A motor's 24 mm shaft, 50 long with an 8 × 7 × 40 key, must drive the first gear of a cart's reducer through a shaft of its own. From the motor's flange face, that shaft runs in two ball bearings, bore 40, at 45 to 60 and 88 to 103 mm, passes a 40 mm lip seal at 107 to 114, and drives a 99-tooth wheel of module 1.5 whose teeth lie at 137 to 155, 87 mm off the axis; the motor's key lies at 7 to 47. The first reduction is 17 to 99; torque reaches 16 N m under braking at 1,500 rpm, oil reaches only the gear end, another shaft starts on the same axis at 161, and 100 are needed a year.

I make the pinion and its shaft in one piece, because 17 teeth of module 1.5 leave a root of only 21.8 mm, too little for a useful bore and key. The steel is 16MnCr5: turned, hobbed, case-hardened and ground.

The motor end is hollow and slides over the motor's shaft, so no coupling takes up length. The keyway is slotted from the open end into a 32 mm relief groove, where the tool can run out; the groove also clears the end of the key.

A 47 mm shoulder spaces the bearings. Beyond the seal, the neck drops to 21 mm, just under the tooth root, so the hob can run out. The teeth push with 16 / 0.01275 = 1.26 kN, or 1.34 kN along the pressure line, which bends the neck to 46 MPa.

The teeth are 22 mm long, 2 more than the wheel's at each side, so small axial errors don't matter.

CAD program (CadQuery, mm):

```python
"""Input shaft."""

import math
import cadquery as cq

SLIP = 0.03
BALL_FIT = 0.01  # k5 on the shaft
KEYWAY = {6: (3.5, 2.8), 8: (4, 3.3), 10: (5, 3.3), 18: (7, 4.4), 25: (9, 5.4)}  # width: depth in shaft, in hub
PINION_Z = 17
FIRST_MODULE = 1.5
BACKLASH = 0.04  # of the module, on each gear
MOTOR_SHAFT = 24
BEARING_6008 = (40, 68, 15)
INPUT_SEAL = (40, 62, 7)
INPUT_BEARINGS = (45, 88)
INPUT_SEAL_Z = 107
INPUT_FROM, INPUT_BORE_L, INPUT_TEETH = 6, 54, (135, 157)
INPUT_KEYWAY, KEYWAY_RELIEF = 36, (32, 8)  # the slotting tool runs out in a groove
MOTOR_KEY = (8, 7, 40)


def turned(points):
    """A turned piece from its (radius, z) half section."""
    return cq.Workplane("XZ").polyline(points).close().revolve(360, (0, 0, 0), (0, 1, 0))


def stepped(start, steps, lead=1):
    """The (radius, z) outside of a shaft, from (diameter, up to z) steps, with a lead-in on every edge."""
    points, sizes = [], [0, *(d for d, _ in steps), 0]
    for k, (d, end) in enumerate(steps):
        first, last = (min(lead, max(d - other, 0) / 4) for other in (sizes[k], sizes[k + 2]))
        points += [(d / 2 - first, start), (d / 2, start + first)] if first else [(d / 2, start)]
        points += [(d / 2, end - last), (d / 2 - last, end)] if last else [(d / 2, end)]
        start = end
    return points


def bore_edge(d, start, end, lead=1):
    """The (radius, z) wall of a plain bore with a lead-in at both ends."""
    return [(d / 2 + lead, start), (d / 2, start + lead), (d / 2, end - lead), (d / 2 + lead, end)]


def groove(inner, outer, z, width):
    """The ring that cuts a groove from z upward."""
    return cq.Workplane("XY", origin=(0, 0, z)).circle(outer / 2).circle(inner / 2).extrude(width)


def tip_d(module, teeth):
    return module * (teeth + 2)


def tooth_gaps(module, teeth, z, width):
    """The gaps of a 20 degree involute gear that has a tooth on +x."""
    pitch, pressure = module * teeth / 2, math.radians(20)
    base, root, tip = pitch * math.cos(pressure), pitch - 1.25 * module, pitch + 1.1 * module
    involute = lambda angle: math.tan(angle) - angle
    half_gap = lambda r: (math.pi / 2 + BACKLASH) / teeth - involute(pressure) + involute(math.acos(min(base / r, 1)))
    nose = module / 4  # the hob's tip radius, which generates the root fillet
    depth = pitch - root - nose
    land = module * (math.pi / 4 + BACKLASH / 2) - (pitch - root) * math.tan(pressure) - nose * math.tan(math.pi / 4 - pressure / 2)

    def root_point(angle):
        u, v = depth / math.tan(angle) + nose * math.cos(angle), pitch - depth - nose * math.sin(angle)
        return math.hypot(u, v), math.atan2(u, v) - (depth / math.tan(angle) - land) / pitch

    start = root_point(pressure)[0]
    polar = [*[root_point(math.radians(a)) for a in (90, 55, 38, 28)], *[(r, half_gap(r)) for r in (start + (tip - start) * k / 4 for k in range(5))]]
    flank = [(r * math.cos(a), r * math.sin(a)) for r, a in polar]
    other_flank = [(x, -y) for x, y in reversed(flank)]
    gap = (
        cq.Workplane("XY", origin=(0, 0, z))
        .moveTo(*flank[0])
        .spline(flank[1:], includeCurrent=True)
        .threePointArc((tip, 0), other_flank[0])
        .spline(other_flank[1:], includeCurrent=True)
        .close()
        .extrude(width)
        .val()
    )
    return (
        cq.Workplane("XY")
        .polarArray(0, 180 / teeth, 360, teeth)
        .eachpoint(lambda loc: gap.moved(loc), useLocalCoordinates=True)
    )


INPUT_NECK = 21
INPUT_STEPS = [
    (BEARING_6008[0] + BALL_FIT, INPUT_BEARINGS[0] + BEARING_6008[2]),
    (47, INPUT_BEARINGS[1]),
    (BEARING_6008[0] + BALL_FIT, INPUT_SEAL_Z + INPUT_SEAL[2] + 1),
    (INPUT_NECK, INPUT_TEETH[0]),
    (tip_d(FIRST_MODULE, PINION_Z), INPUT_TEETH[1]),
]
INPUT_BORE_D = MOTOR_SHAFT + SLIP  # F7: the motor's shaft slides in, and its key drives
INPUT_BORE = [*bore_edge(INPUT_BORE_D, INPUT_FROM, 0, 0.5)[:2], (INPUT_BORE_D / 2, INPUT_FROM + INPUT_BORE_L), (0, INPUT_FROM + INPUT_BORE_L)]

# for the motor's key
keyway = cq.Workplane("XY", origin=(0, 0, INPUT_FROM)).box(
    MOTOR_SHAFT / 2 + KEYWAY[MOTOR_KEY[0]][1], MOTOR_KEY[0], INPUT_KEYWAY, centered=(False, True, False)
)

shaft = (
    turned([*stepped(INPUT_FROM, INPUT_STEPS, 0.5), (0, INPUT_TEETH[1]), *INPUT_BORE[::-1]])
    .cut(keyway)
    .cut(groove(MOTOR_SHAFT, KEYWAY_RELIEF[0], INPUT_FROM + INPUT_KEYWAY, KEYWAY_RELIEF[1]))
    .cut(tooth_gaps(FIRST_MODULE, PINION_Z, INPUT_TEETH[0], INPUT_TEETH[1] - INPUT_TEETH[0]))
)

result = shaft
```
